Four M8 tie rods run the length of a glider's pressure hull, 121 mm from its axis. On each rod, something must hold the first frame disc at its distance from the stern end cap: 296 mm from the cap's inner face to the disc's near face. The rod passes both through 8.5 mm holes.

The cap's spigot surrounds the rods with a 260 mm bore, so there is 9 mm from the rod's centre to that wall. When the hull stands on end in the workshop, about 30 kg of inner frame and battery rests on the four together, or some 75 N each. Dry air, -2 to 35 °C. A nut beyond the last disc closes the stack on each rod. We need eight a year, and they must slide on over the rod's full length.

A piece of drawn 6061-T6 tube, sawn square to 296 mm, does the whole job. Its length alone sets the disc's position, so the two end faces are all that matters.

The 9 mm bore slides over an M8 rod with 0.5 mm all round. At 12 mm outside, the tube keeps 3 mm from the spigot's bore. The wall is then 1.5 mm and the section π/4 × (12² - 9²) = 49 mm². At 75 N that is 1.5 MPa. The nut adds far more, but the tube yields only near 49 × 240 = 12 kN, so a nut set snug does no harm. Centred, the ring bears fully on the metal round the 8.5 mm holes. With all the play to one side, 0.5 mm on the rod and 0.25 mm in the hole, at least 1 mm of its wall still does. The rod inside keeps the tube from bowing. Threads and nuts on both sides of the disc could set the distance too, but each would have to be measured at assembly.

CAD program (build123d, mm):

```python
"""Engine bay spacer."""

from build123d import *

UP = (0, 0, 1)
FRAME_DISC_T = 6
BEARING_DISC_T = 15
DISC_A, DISC_B, DISC_C, DISC_D_X = 296, 572, 1190, 1334  # aft faces
SPACER_STARTS = (0, DISC_A + FRAME_DISC_T, DISC_B + BEARING_DISC_T, DISC_C + BEARING_DISC_T)
SPACER_LENGTHS = tuple(end - start for start, end in zip(SPACER_STARTS, (DISC_A, DISC_B, DISC_C, DISC_D_X)))
FROM_MOUTH = (Align.CENTER, Align.CENTER, Align.MIN)


def boss(d, z0, z1, at=(0, 0), mode=Mode.ADD):
    with Locations((*at, z0)):
        Cylinder(d / 2, z1 - z0, align=FROM_MOUTH, mode=mode)


def drill(mouths, way, d, depth):
    with Locations(*[Plane(mouth, z_dir=way).location for mouth in mouths]):
        Cylinder(d / 2, depth, align=FROM_MOUTH, mode=Mode.SUBTRACT)


def sleeve(d, bore, length):
    with BuildPart() as tube:
        boss(d, 0, length)
        drill([(0, 0, 0)], UP, bore, length)
    return tube.part


SPACER_TUBE = (12, 9)

result = sleeve(*SPACER_TUBE, SPACER_LENGTHS[0])
```
